Three of these go into each handlebar switch, 300,000 a year, to join two contact studs at 12 V and up to 5 A. The studs are 4 mm apart, centre to centre, with flat faces 2 mm across standing 0.1 mm out of a board. The piece floats in a plastic pocket 7.4 × 3.0 mm and 2.6 mm deep, whose mouth is about 0.5 mm from the stud faces, and a coil spring 2.4 mm in diameter presses its back with 1.9 N. In the light switch it slides sideways to a second pair of studs 4 mm away, and must leave the first pair before it touches the second; it should last 20,000 operations in greased but damp surroundings.

Current, springy support and 300,000 pieces suit a strip stamping: 0.4 mm brass, bent to a U in a progressive die, then silver plated so that the contact stays good in damp air. The section is 2.6 × 0.4 mm, so 5 A makes 4.8 A/mm².

A flat strip 2.6 mm wide would span the 2 mm between one pair's faces and the next, and join the two circuits as it slid across. So it touches only on two embossed pips, 0.4 mm high with 0.4 mm tips, 1.7 mm to each side of the middle. The rest of the strip passes at least 0.3 mm above the studs. Each pip carries 0.95 N.

The U is 7 mm long, which leaves 0.2 mm at each end of the pocket. Its 2.4 mm legs reach into the pocket and keep it from skewing, and the spring sits between them. The inner bend radius is 0.35 mm.

The model, in FreeCAD:

```python
"""Bridge. The tops of its pips lie at z = 0, and its legs point to -z."""

import FreeCAD as App
import Part
from FreeCAD import Vector

STRIP_T, BRIDGE_L, BRIDGE_W, BRIDGE_H, BRIDGE_R = 0.4, 7, 2.6, 2.4, 0.35
PIP_Y, PIP_D, PIP_H = 1.7, 0.4, 0.4  # a bridge slides on two pips, which leave one pair of studs before they reach the next


def rounded_box(length, height, radius):
    """Box on the plane of the leg ends, with its two top edges along x rounded."""
    bottom = -PIP_H - BRIDGE_H
    box = Part.makeBox(BRIDGE_W, length, height, Vector(-BRIDGE_W / 2, -length / 2, bottom))
    edges = [
        e for e in box.Edges
        if abs(e.CenterOfMass.x) < 1e-3 and abs(e.CenterOfMass.z - bottom - height) < 1e-3
    ]
    return box.makeFillet(radius, edges)


inside = rounded_box(BRIDGE_L - 2 * STRIP_T, BRIDGE_H - STRIP_T, BRIDGE_R)

pips = [
    Part.makeCone(PIP_D / 2 + PIP_H, PIP_D / 2, PIP_H, Vector(0, y, -PIP_H))
    for y in (-PIP_Y, PIP_Y)
]

result = rounded_box(BRIDGE_L, BRIDGE_H, BRIDGE_R + STRIP_T).cut(inside).multiFuse(pips)
for pip in pips:
    result = result.cut(pip.translated(Vector(0, 0, -STRIP_T)))
result = result.removeSplitter()

Part.show(result)
```
